Bottom plate of a 60 kg lamp robot for mopped floors; 100 a year. Datum: centre; x right, y rearward, mm.

Sixteen 70 mm lamp modules: R190, from 11.25° every 22.5°. Each: M4 threads 21 outward, ±10 across; 3 mm press pins R35.5, ±160° from outward.

Diagonal posts, outer faces 228 out: M8 clearance 219 out, ±8 across; 50 N m each. 84 mm legs bear on the plate's edge there.

M8 clearance (±50,±129); M8 threads (±48,-55); M4 clearance R148 every 90°.

Pivot blocks (±107.2,-135): M6 threads y±13, 5 mm press dowels y±24.

M4 threads: (118,82), (±58,82±28), (-82,82±27). M3: (±26,-120), (±20,-86), (0,195±26).

Openings: 38.6 square sensor (0,-120); 14 mm cable hole (20,132); drives, with their swing, |x|12–106,|y|≤34; arms and springs |x|69–97, y-70 to -30; wheels |x|106–136,|y|≤65.

Nearly everything here is a flat pattern, so I laser-cut it from 5052-H32 aluminium. Pin holes and threads need better places and bores than the laser gives, so they are drilled, reamed and tapped in a jig. The plate stays bare, as 5052 stands up well to mop water.

Thickness is 10 mm. That gives the M6 screws 9 mm of thread and the dowels 8 mm of hole. An m6 pin can sit 0.008 mm loose in an H7 hole and drop out, so the pin holes are reamed to P7: the 3 mm pins are then 0.008 to 0.024 mm tight, and the dowels 0.012 to 0.032 mm. At a post, 50 N m acts on an 86 mm wide flat less two 9 mm holes: 50,000 / (68 × 10²/6) = 44 MPa, which is low for this alloy.

The outline is a 232 mm radius, which carries the modules out to 225. Four flats at 228 seat the legs. The openings for gearheads, springs and wheels merge into one cut-out with 8 mm corners. It leaves 6 mm on each side of a wheel.

The springs need more room ahead of them than the wheels do. At full rise an arm tilts 7° and carries its spring's foot to y = -70.1, only 0.9 mm short of the wheels' edge at -71. The spring's 0.8 mm of play on its buffer and its bow would use that up, so it could rub. The edge is therefore at -74, but only over the springs: one more rectangle is cut out at each, |x| 66 to 100 and y -74 to -40, with 8 mm corners. That is 3.9 mm from the foot, and leaves 3.1 mm for the bow after the play. WELL_L stays at 142, as it moves the corners of the wheels' openings too: 148 would leave only 1.8 mm of wall beside four of the 3 mm pins.

CAD program (CadQuery, mm):

```python
"""Base plate."""

import math
import cadquery as cq

CLEAR = {3: 3.4, 4: 4.5, 5: 5.5, 6: 6.6, 8: 9}
BASE_T = 10
BASE_R = 232
FLAT_R = 228
BAY_W, BAY_L, WELL_W, WELL_L, WELL_R = 200, 76, 42, 142, 8  # openings for gearheads, springs and wheels
SPRING_WELL = 34
CORNERS = (45, 135, 225, 315)
POST_SCREWS = [(-9, 8), (-9, -8)]
MODULES, RING_R = 16, 190
PITCH = 360 / MODULES
ANGLES = [PITCH * (k + 0.5) for k in range(MODULES)]
BOSS_X = 21
BOSS_Y = 10
STOP_D = 3
STOP_AT = 35.5
STOP_ANGLE = 160
LINER_R = 154.6
LINER_T = 0.5
CLEAT_W = 12
CLEAT_AT = math.sqrt((LINER_R - LINER_T) ** 2 - (CLEAT_W / 2) ** 2) - CLEAT_W / 2
QUARTERS = (0, 90, 180, 270)
ROCKER_X = 70
ROCKER_T = 26
ROCKER_OUT = ROCKER_X + ROCKER_T
PIVOT_Y = -135
BUSH_GAP = 1.2
SPRING_X = ROCKER_X + ROCKER_T / 2
SPRING_Y = -55
SPRING_EDGE = -74  # the opening's edge ahead of a spring, whose foot swings to y = -70.1
CHOCK_W = 20
CHOCK_SCREWS = 26
DOWEL_D = 5
CHOCK_DOWELS = 48
CHOCK_X = ROCKER_OUT + BUSH_GAP + CHOCK_W / 2
STUD_X = 48
BRIDGE_STUDS = [(s * STUD_X, SPRING_Y) for s in (1, -1)]
DRIVER_Y = 82
DRIVER_SCREWS = (116, 56)
CHOPPER_X = -82
CHOPPER_SCREWS = 54
LIDAR_Y, REAR_LIDAR_Y, LIDAR_W, LIDAR_SCREWS = -120, 195, 38.6, 52  # each lidar sees what the drive hides from the other
LIDAR_PASS, LIDAR_PASS_D, IMU_Y, IMU_SCREWS = (20, 132), 14, -86, 40
BASE_EARTH = (118, 82)
RODS = [(x, y) for x in (50, -50) for y in (129, -129)]
SIDES = (1, -1)


def polar(radius, angle):
    return radius * math.cos(math.radians(angle)), radius * math.sin(math.radians(angle))


def corners_of(width, length, x=0, y=0):
    return [(x + i * width / 2, y + j * length / 2) for i in SIDES for j in SIDES]


def around(angles, radius, *spots):
    """Spots given about a point at that radius, repeated at each angle."""
    places = []
    for a in angles:
        c, s = polar(1, a)
        places += [((radius + x) * c - y * s, (radius + x) * s + y * c) for x, y in spots]
    return places


STOPS = [polar(STOP_AT, s * STOP_ANGLE) for s in SIDES]
BLOCK_SCREWS = around(ANGLES, RING_R, *[(BOSS_X, s * BOSS_Y) for s in SIDES])
POST_BOLTS = around(CORNERS, FLAT_R, *POST_SCREWS)
CHOCK_BOLTS = corners_of(2 * CHOCK_X, CHOCK_SCREWS, y=PIVOT_Y)
DRIVER_BOLTS = corners_of(*DRIVER_SCREWS, y=DRIVER_Y)
CHOPPER_BOLTS = [(CHOPPER_X, DRIVER_Y + s * CHOPPER_SCREWS / 2) for s in SIDES]
SENSOR_BOLTS = [(s * LIDAR_SCREWS / 2, LIDAR_Y) for s in SIDES] + [(s * IMU_SCREWS / 2, IMU_Y) for s in SIDES]
REAR_LIDAR_BOLTS = [(0, REAR_LIDAR_Y + s * LIDAR_SCREWS / 2) for s in SIDES]
CLEATS = [polar(CLEAT_AT, a) for a in QUARTERS]
BASE_HOLES = {  # kind: (diameter, places)
    "screw": (CLEAR[4], CLEATS),
    "bolt": (CLEAR[8], RODS + POST_BOLTS),
    "stop pin": (STOP_D, around(ANGLES, RING_R, *STOPS)),  # P7
    "dowel": (DOWEL_D, corners_of(2 * CHOCK_X, CHOCK_DOWELS, y=PIVOT_Y)),  # P7
    "M8": (8, BRIDGE_STUDS),
    "M6": (6, CHOCK_BOLTS),
    "M4": (4, [BASE_EARTH] + DRIVER_BOLTS + CHOPPER_BOLTS + BLOCK_SCREWS),
    "M3": (3, SENSOR_BOLTS + REAR_LIDAR_BOLTS),
}


def blocks(width, length, *places):
    return cq.Workplane("XY").pushPoints(places).rect(width, length).extrude(BASE_T)


def base_blank():
    opening = (
        blocks(BAY_W + WELL_W, BAY_L, (0, 0))
        .union(blocks(WELL_W, WELL_L, *[(s * (BAY_W + WELL_W) / 2, 0) for s in SIDES]))
        .union(blocks(2 * SPRING_WELL, WELL_L / 2, *[(s * BAY_W / 2, -WELL_L / 4) for s in SIDES]))
        .edges("|Z")
        .fillet(WELL_R)
    )
    # longer over the springs only, clear of the stop pins
    springs = (
        blocks(SPRING_WELL, SPRING_WELL, *[(s * SPRING_X, SPRING_EDGE + SPRING_WELL / 2) for s in SIDES])
        .edges("|Z")
        .fillet(WELL_R)
    )
    lidar = blocks(LIDAR_W + 1.4, LIDAR_W + 1.4, (0, LIDAR_Y)).edges("|Z").fillet(4)
    flats = blocks(2 * FLAT_R, 2 * FLAT_R, (0, 0)).rotate((0, 0, 0), (0, 0, 1), CORNERS[0])
    return (
        cq.Workplane("XY")
        .circle(BASE_R)
        .extrude(BASE_T)
        .intersect(flats)
        .cut(opening.union(springs))
        .cut(lidar)
        .cut(cq.Workplane("XY").center(*LIDAR_PASS).circle(LIDAR_PASS_D / 2).extrude(BASE_T))
    )


plate = base_blank()
for diameter, places in BASE_HOLES.values():
    plate = plate.cut(cq.Workplane("XY").pushPoints(places).circle(diameter / 2).extrude(BASE_T))

result = plate
```
